When a robot's wrist is slid onto its forearm, two hollow drive shafts meet end to end and must then turn as one. Design the coupling piece. It has to let them part again by a straight pull, with no access from the side.

From the middle of the joint, each way: the shaft's end is at 1 mm; external involute teeth follow to 12 mm (86 teeth, module 0.5, 20°, 44 mm over the tips); then a neck of 41.5 mm to 21 mm, where the shaft steps up to 45 mm. Around it there is free room 130 mm across.

It carries 41 N m at peak, either way, at up to 1,550 rpm, and is greased once at assembly. Needed: 400 a year.

The shafts must join by a straight push, so the piece is a plain sleeve with internal teeth along its whole length. It is turned from 42CrMo4 and broached through, which needs no run-out groove inside.

It holds itself in place. The bore over its teeth is 42 mm, smaller than the 45 mm shoulders, and at 41 mm it is 1 mm shorter than the space between them. It needs no ring or screw.

The teeth overlap by 1 mm in height. 41 N m at a radius of 21.5 mm is 1,900 N. If only half of the 86 teeth bear, over 11 mm, the pressure is 4 MPa, which greased steel bears easily.

Outside it measures 52 mm. That leaves nearly 4 mm of wall behind the tooth roots, so that it stays round when broached. The ends are chamfered, which helps the second shaft to find its way in.

CAD program (CadQuery, mm):

```python
"""A4 sleeve."""

import math
import cadquery as cq


def polar(radius, degrees):
    return radius * math.cos(math.radians(degrees)), radius * math.sin(math.radians(degrees))


LEAD = 0.8
SPLINE_GAP = 1
SPLINE_MODULE = 0.5
SPLINE_NECK = 9
SLEEVE_PLAY = 0.5
TEETH, LONG, SLEEVE = 86, 11, 52


def spline_outline(teeth, low, high):
    """Involute teeth of 20 degrees, from so many modules under the pitch circle to so many over it."""
    pitch, pressure = teeth * SPLINE_MODULE / 2, math.radians(20)

    def half(radius):
        angle = math.acos(min(1, pitch * math.cos(pressure) / radius))
        return math.degrees(math.pi * SPLINE_MODULE / 4 / pitch + math.tan(pressure) - pressure - math.tan(angle) + angle)

    radii = [pitch + share * SPLINE_MODULE for share in (-low, 0, high)]
    return [polar(radius, 360 * k / teeth + side * half(radius)) for k in range(teeth) for side in (-1, 1) for radius in radii[::-side]]


reach = SPLINE_GAP + LONG + SPLINE_NECK - SLEEVE_PLAY
bore = (TEETH - 2) * SPLINE_MODULE

sleeve_teeth = (
    cq.Workplane("XY", origin=(0, 0, -reach))
    .polyline(spline_outline(TEETH, 1.1, 1.25))
    .close()
    .extrude(2 * reach)
)

result = (
    cq.Workplane("XY", origin=(0, 0, -reach))
    .circle(SLEEVE / 2)
    .circle(bore / 2)
    .extrude(2 * reach)
    .edges("%CIRCLE")
    .chamfer(LEAD)
    .cut(sleeve_teeth)
)
```
